This bearing block steadies the lower end of a vertical ball screw, which hangs from fixed bearings above.

Datum: the screw's axis, 8 mm below the bearing's underside.

- Bearing: 608, 22 mm outside and 7 mm high. The screw grows with heat, so its outer ring must be able to slide.
- A rubber stop ring for the lift's nut sits on top, on a flange of 30 mm. Its spigot, 22.3 mm in diameter and 3 mm long, is pressed in and must stay 2 mm clear of the bearing.
- The mounting plate's face is 33 mm from the axis. M5 screws come through 5.5 mm holes in it at x = −3 and 9, height 7 mm, and enter 10.5 mm. A 4 mm dowel stands 8 mm proud at x = 3, height 15 mm.
- Load on the stop: 720 N down, 2,150 N if the drive fails to cut out.
- One a year, indoors.

One bore can serve both the bearing and the stop ring, since both are about 22 mm. From the top it is 12.5 mm deep: 3 mm for the spigot, 2 mm of gap, 7 mm for the bearing and 0.5 mm below it for the ring to float. An 18 mm hole goes on through and leaves a shoulder 2 mm wide.

The block is 32 mm wide and 20 mm high, which carries the stop's 30 mm flange and leaves 5 mm of wall round the bore. It is milled from aluminium 6061-T6, with the seat bored in the first set-up. The M5 threads are 12 mm deep. The dowel's hole is 4.03 mm, so the block can be taken off and put back in its place. One dowel does not stop it from turning: the screws have 0.25 mm of play all round, 10 mm from the dowel, which allows 1.4°. So they are tightened evenly with the bearing on the ball screw, which squares the block.

The stop's load tips the block about its lower edge. At 720 N each screw takes 720 × 33 / 7 / 2 = 1.7 kN. At 2,150 N it is 5.1 kN, near the screw's preload, so the drive's cut-out matters.

CAD program (CadQuery, mm):

```python
"""Foot block."""

import cadquery as cq

PITCH = {3: 0.5, 4: 0.7, 5: 0.8, 6: 1, 8: 1.25}
EASY = 0.03
LEAD_IN = 0.5
BACK_T = 15
SCREW_Y = 48
FOOT_BLOCK_H = 20
FOOT_BLOCK_W = 32
FOOT_SEAT = 12.5
DRIVE_DOWEL_D, DRIVE_DOWEL_L = 4, 16
FOOT_FIXING = [(-3, 7), (9, 7)], [(3, 15)]  # screws and dowels: across and up
LIFT_BUFFER_D = 22


def tap(body, m, points, depth):
    """A blind thread over its deeper tap hole."""
    return body.pushPoints(points).cboreHole(round(m - PITCH[m], 1), m, depth, depth + 2.5 * PITCH[m])


TO_BACK_PLATE = BACK_T - SCREW_Y


def fixing_holes(body, screw_places, dowel_places):
    """In the face that lies on the mounting plate: threads for the screws, and a hole that slips over the dowel."""
    body = tap(body.faces("<Y").workplane(origin=(0, 0, 0)), 5, screw_places, 12)
    return (
        body.faces("<Y")
        .workplane(origin=(0, 0, 0))
        .pushPoints(dowel_places)
        .hole(DRIVE_DOWEL_D + EASY, DRIVE_DOWEL_L / 2 + 1)
    )


foot = (
    cq.Workplane("XY", origin=(0, TO_BACK_PLATE, 0))
    .box(FOOT_BLOCK_W, FOOT_BLOCK_W / 2 - TO_BACK_PLATE, FOOT_BLOCK_H, centered=(True, False, False))
    .faces(">Z")
    .workplane(origin=(0, 0, 0))
    .cboreHole(18, LIFT_BUFFER_D, FOOT_SEAT)  # 608, floating, under the buffer's spigot
    .faces(">Z")
    .edges("%CIRCLE")
    .chamfer(LEAD_IN)
)
foot = fixing_holes(foot, *FOOT_FIXING)

result = foot
```
